Design the piece that locks two drawers, one above the other, whenever a horizontal door isn't pushed home beneath them. It moves up and down on the rear wall, and its own weight lowers it.

Datum: the lower guide pin, with x to the right, y forward from the wall and z up.
- Guide pins: 5.5 mm, at z 0 and 88, with 9 mm heads 2 mm off the wall.
- Drawer catches: 1.5 mm plates, 16 wide, centred at x 9, top faces at z -15.4 and 72.6. Each has an eye 7 wide, from y 9.4 to 21.4.
- Drawer backs: y 20.4 when shut.
- Door: top face at z -20, rear edge stopping at y 3. It spans the full width.

A drawer pushed shut while locked must latch. A locked drawer is pulled with 100 N. The place is damp and gets no service. We need 10,000 a year.

One stamping of 1.5 mm S235 does the whole job, zinc plated because it slides.

Two flanges on the right carry the teeth. Lifted, their tips stand 2 mm above the catches; dropped 6 mm, they reach 4 mm into the eyes. A 36 degree ramp on each tooth lets a closing drawer lift the slider and latch.

A flange on the left, clear of the lower catch, rides on the door. Its 30 degree ramp is 12 mm long and 7 high, so the dropped nose still stands 1 mm above the door and the edge always meets the slope. The lift is complete a few millimetres before the door stops.

The slots allow 6 mm down and 2 up from the lifted position, which gives the teeth room to ride over a catch.

At 100 N the lower catch pulls about 12 mm below the pin head's edge. Beside the slot 18 mm of sheet remains: 1,200 Nmm / 6.8 mm³ = 177 MPa, under the 235 MPa yield.

The model, in OpenSCAD:

```openscad
/*
Lock slider. Locks the cabinet's drawers. It slides on two rivets in the back, and the door lifts it by its ramp in the last 15 mm of its way in.
The origin is the middle of the cabinet's lower front edge, with y to the back. The brief's datum lies at x 241, y 328, z 452.
*/

$fn = 96;
eps = 0.01;

T = 0.8;
THIN = 0.6;
MID = 1.5;
LAP = 12;
DEPTH = 330;
BACK = DEPTH - T - THIN;  // inner face of the back
DOOR_Z = 432;
SHOULDER = 5.5;
LIFT = 6;
OVERRUN = 2;
TOOTH_DEEP = 4;
TOOTH_FRONT = 1.5;
TOOTH_BACK = 10;
SLIDER_X = 250;
SLIDER_W = 30;
SLIDER_PIN = 241;
RAMP_L = 12;
PULL_OUT = 13;
LARGE_DEPTH = 294;
LARGE_SLIDE_Z = 16;
LARGE_Z = 436;
LARGE_PITCH = 88;
CARRIER_Z = LARGE_Z + LARGE_SLIDE_Z + LARGE_PITCH / 2;
LARGE_BACK = PULL_OUT + THIN + LARGE_DEPTH;

rear = BACK - THIN - 0.25;
x = SLIDER_X + MID / 2;
height = 13;
bend = rear - 2 * MID;
ramp = LARGE_BACK + TOOTH_FRONT;
far = x - SLIDER_W;
floors = [for (k = [0, 1]) LARGE_Z + THIN + k * LARGE_PITCH];

// Sheet folded to an inside radius of MID, from an arm at the given side to a lap on the back. Inward is the lap's direction along x.
module folded(z, side, front, inward) {
    t = MID * inward;
    step = 360 / $fn;
    translate([0, 0, z])
        linear_extrude(height)
            polygon([
                [side, front],
                for (a = [0:step:90]) [side + 2 * t * (1 - cos(a)), bend + 2 * MID * sin(a)],
                [side + LAP * inward, rear],
                [side + LAP * inward, rear - MID],
                for (a = [0:step:90]) [side + 2 * t - t * sin(a), bend + MID * cos(a)],
                [side + t, front]
            ]);
}

// A tooth of the slider, lifted, seen from the rear edge of a drawer's bottom. A closing drawer's catch rides under its ramp.
module tooth(z, reach, lift) {
    arm = lift + 1.5;
    tip = lift - TOOTH_DEEP;
    translate([x - MID, LARGE_BACK, z])
        rotate([90, 0, 90])
            linear_extrude(MID)
                polygon([
                    [TOOTH_FRONT, arm + height], [TOOTH_FRONT, arm],
                    [TOOTH_BACK - 1, tip], [TOOTH_BACK, tip], [TOOTH_BACK, arm],
                    [reach, arm], [reach, arm + height]
                ]);
}

// The slope runs on past both ends of the ramp.
module nose() {
    translate([far - eps, ramp, DOOR_Z])
        rotate([90, 0, 90])
            linear_extrude(MID + 2 * eps)
                polygon([
                    [-RAMP_L, -(LIFT + 1)],
                    [2 * RAMP_L, -(LIFT + 1)],
                    [-RAMP_L, 2 * (LIFT + 1)]
                ]);
}

module slots() {
    d = SHOULDER + 0.4;
    travel = LIFT + OVERRUN - 0.4;
    for (k = [-1, 1])
        translate([SLIDER_PIN, rear + eps, CARRIER_Z + (LIFT - OVERRUN) / 2 + k * LARGE_PITCH / 2])
            rotate([90, 0, 0])
                hull()
                    for (s = [-1, 1])
                        translate([0, s * travel / 2, 0])
                            cylinder(d = d, h = MID + 2 * eps);
}

module slider() {
    translate([x - SLIDER_W / 2 - (SLIDER_W - 4 * MID) / 2, rear - MID, DOOR_Z])
        cube([SLIDER_W - 4 * MID, MID, LARGE_PITCH + 36]);

    for (z = floors) {
        folded(z + LIFT + 1.5, x, bend - 2, -1);
        tooth(z, bend - LARGE_BACK, LIFT);
    }

    difference() {
        folded(DOOR_Z, far, ramp, 1);
        nose();
    }
}

difference() {
    slider();
    slots();
}
```
